- Keeps a row of 23 loose balls (3 mm, 0.11 g each) in a carriage while it is out of its base. In use it must not touch them.
- Datum: x from the carriage's middle, y from its centre plane. Everything lies in the plane of the balls.
- Ball centres: y 11.2, x -35 to 35.
- A plastic cap at each end reaches x ±41.5. Its notch is 0.7 mm wide, with a floor at x ±41.0. A scoop's back lies at y 13.3, from x ±35.6 to ±40.2.
- Holes in the caps' outer faces: 1.6 mm across, 1.4 deep, at y 4.
- In use the piece runs in a steel groove 1.5 mm wide, with its bottom at y 14.0.
- Fitted by hand, from the side, without screws. 2,400 a year.

The row weighs only 23 × 0.11 g, about 0.025 N, so a light spring will hold it. Room decides the gauge. A 0.5 mm wire runs 0.25 mm clear of the balls and leaves 0.55 mm to the groove's bottom.

At each end it steps out at 20° to pass over the scoop's back, where 0.2 mm remains behind it. It then turns down the cap's notch and lies flush with the outer face.

Each leg ends in a 1 mm hook, bent in at 45°, which springs into the cap's hole. The wire goes on from the side by hand, and no screw is needed.

Stainless 301 spring wire lets the legs open over the caps and close again. All bends have a 1 mm radius and lie in one plane, so a simple wire bender makes it in one pass.

The part in CadQuery (millimetres):

```python
"""Ball wire."""

import math
import cadquery as cq

BALL_D = 3
ROW_Y = 11.2
RETURN_T = 6.5
SCOOP_Y = ROW_Y + 2.1
WIRE_D, WIRE_R, WIRE_GAP, WIRE_JOG = 0.5, 1, 0.25, 20  # the wire keeps the balls in a carriage that is out of the base; in use it runs clear of them
NOTCH_X = RETURN_T - WIRE_D
HOOK_L = 1
HOOK_ANGLE = 45
HOOK_Y = 4.6
BODY_L = 70


def both(half):
    """The whole path from its +x half."""
    return [*half, *((-p[0], *p[1:]) for p in reversed(half))]


def wire_corners():
    """(x, y) from hook to hook: along a notch in the return cap, over the back of its scoop, and beside the balls."""
    end, hook = BODY_L / 2, math.radians(HOOK_ANGLE)
    leg, over, beside = end + NOTCH_X + WIRE_D / 2, SCOOP_Y + WIRE_D / 2, ROW_Y + BALL_D / 2 + WIRE_GAP + WIRE_D / 2
    jog = (over - beside) / math.tan(math.radians(WIRE_JOG))
    return both([(leg - HOOK_L * math.sin(hook), HOOK_Y - HOOK_L * math.cos(hook)), (leg, HOOK_Y), (leg, over), (end, over), (end - jog, beside)])


def rounded_path(corners, radius):
    """A line through the corners, with each bend rounded to the radius."""
    path = cq.Workplane("XY").moveTo(corners[0].x, corners[0].y)
    for before, corner, after in zip(corners, corners[1:], corners[2:]):
        along, away = (corner - before).normalized(), (after - corner).normalized()
        setback = radius * math.tan(along.getAngle(away) / 2)
        start, stop = corner - along * setback, corner + away * setback
        path = path.lineTo(start.x, start.y).tangentArcPoint((stop.x, stop.y), relative=False)
    return path.lineTo(corners[-1].x, corners[-1].y)


corners = [cq.Vector(x, y, 0) for x, y in wire_corners()]
path = rounded_path(corners, WIRE_R)
wire_end = cq.Plane(origin=corners[0], xDir=(0, 0, 1), normal=corners[1] - corners[0])

result = cq.Workplane(wire_end).circle(WIRE_D / 2).sweep(path)
```
